Design the plate that a lander's tilting engine hangs from. Datum: the engine's axis and the plate's top face.

- Two bearing blocks stand on top at 0° and 180°. Each has two M6 screws, 141 from the axis and 30 to each side, and together they bring 3.3 kN up.
- The gimbal ring between them, 256 across and 30 high, swings 12.5° about a centre 20 above the face. At 90° and 270° it has screw heads, 18 across, that reach 131 from that centre.
- Two actuator pedestals, feet 64 across, at radius 295, at 0° and 90°: four M6 screws on a 50 circle. Each takes up to 1,130 N level at launch, 120 above the face.
- Two valves at radius 310, at 135° and 225°: four M6 screws from below, in a 34 square.
- Eight 20 mm tubes are welded on at radius 320, from 22.5° every 45°, with their centres 12.5 below the face.
- A heat shield below: eight M5 screws at radius 308, in line with the tubes.
- Two plates a year.

Eight tubes ask for eight flat edges, so the plate is an octagon, 640 mm across flats. Each tube meets its flat squarely in plan. At two a year I mill it from 25 mm 6061 plate, which is also deep enough for the welds round the 20 mm tubes.

The opening is 268 mm across. When the gimbal ring tilts, its low side dips below the top face, and the screw head there reaches about 130 mm from the axis. That leaves 4 mm.

Blocks, pedestals and valves all stand at multiples of 45°. I leave solid ribs about 63 mm wide there, and mill eight pockets between them, 20 mm deep, with a 5 mm floor. They take out nearly 7 kg. A 28 mm rim remains at each tube and takes the shield's blind threads from below.

The screws of blocks and pedestals have threads through the full 25 mm. The valves' screws pass through 6.6 mm holes.

The model, in CadQuery:

```python
"""Thrust plate. The engine's axis is z, and the top face lies at z = 785, its height in the lander."""

from math import cos, radians, sin
import cadquery as cq

FEED_BEARINGS = (225, 135)
PIVOT_Z = 805
GIMBAL_FLAT = 127
PIVOT_GAP = 3
PILLOW_T = 22
ACTUATORS = {"pitch": 90, "yaw": 0}
ANCHOR_R = 295
THRUST_FLAT, THRUST_OPENING, THRUST_T, THRUST_WEB = 320, 134, 25, 5
THRUST_Z = PIVOT_Z - 20
SPOKES = [22.5 + 45 * k for k in range(8)]
SHIELD_SCREW_R = 308
VALVE_R = 310
PITCH = {3: 0.5, 4: 0.7, 5: 0.8, 6: 1, 8: 1.25, 10: 1.5, 12: 1.75, 16: 2}


def polar(radius, bearing, z=0):
    return (radius * cos(radians(bearing)), radius * sin(radians(bearing)), z)


def facing(bearing, points):
    c, s = cos(radians(bearing)), sin(radians(bearing))
    return [(x * c - y * s, x * s + y * c) for x, y in points]


def tapped(at, d, depth):
    """A blind thread."""
    pitch = PITCH[d]
    r, core, lead = d / 2, (d - pitch) / 2, 0.5
    full = depth + 3 * pitch
    return (
        cq.Workplane("XZ")
        .polyline([(0, -lead), (r, -lead), (r, depth), (core, depth), (core, full), (0, full + 0.6 * core)])
        .close()
        .revolve(360, (0, 0, 0), (0, 1, 0))
        .translate(at)
    )


SIDES = (1, -1)
PILLOW_HOLES = [(GIMBAL_FLAT + PIVOT_GAP + PILLOW_T / 2, side * 30) for side in SIDES]
PEDESTAL_HOLES = [(ANCHOR_R + polar(25, b)[0], polar(25, b)[1]) for b in (45, 135, 225, 315)]
VALVE_FEET = [(VALVE_R + x, y) for x in (-17, 17) for y in (-17, 17)]
THRUST_BOTTOM = THRUST_Z - THRUST_T
THRUST_VALVE_HOLES = [p for b in FEED_BEARINGS for p in facing(b, VALVE_FEET)]
THRUST_THREADS = [p for b in (0, 180) for p in facing(b, PILLOW_HOLES)]
THRUST_THREADS += [p for b in ACTUATORS.values() for p in facing(b, PEDESTAL_HOLES)]


def make_thrust_plate():
    plate = (
        cq.Workplane("XY", origin=(0, 0, THRUST_BOTTOM))
        .polygon(8, 2 * THRUST_FLAT / cos(radians(22.5)))
        .circle(THRUST_OPENING)
        .extrude(THRUST_T)
    )
    pocket = (
        cq.Workplane("XY", origin=(0, 0, THRUST_Z))
        .polyline([(160, -32), (292, -87), (292, 87), (160, 32)])
        .close()
        .extrude(THRUST_WEB - THRUST_T)
        .edges("|Z")
        .fillet(14)
    )
    for bearing in SPOKES:
        plate = plate.cut(pocket.rotate((0, 0, 0), (0, 0, 1), bearing))
        plate = plate.cut(tapped(polar(SHIELD_SCREW_R, bearing, THRUST_BOTTOM), 5, 11))
    for points, d in ((THRUST_VALVE_HOLES, 6.6), (THRUST_THREADS, 6)):
        plate = plate.faces(">Z").workplane(origin=(0, 0, THRUST_Z)).pushPoints(points).hole(d)
    return plate


result = make_thrust_plate()
```
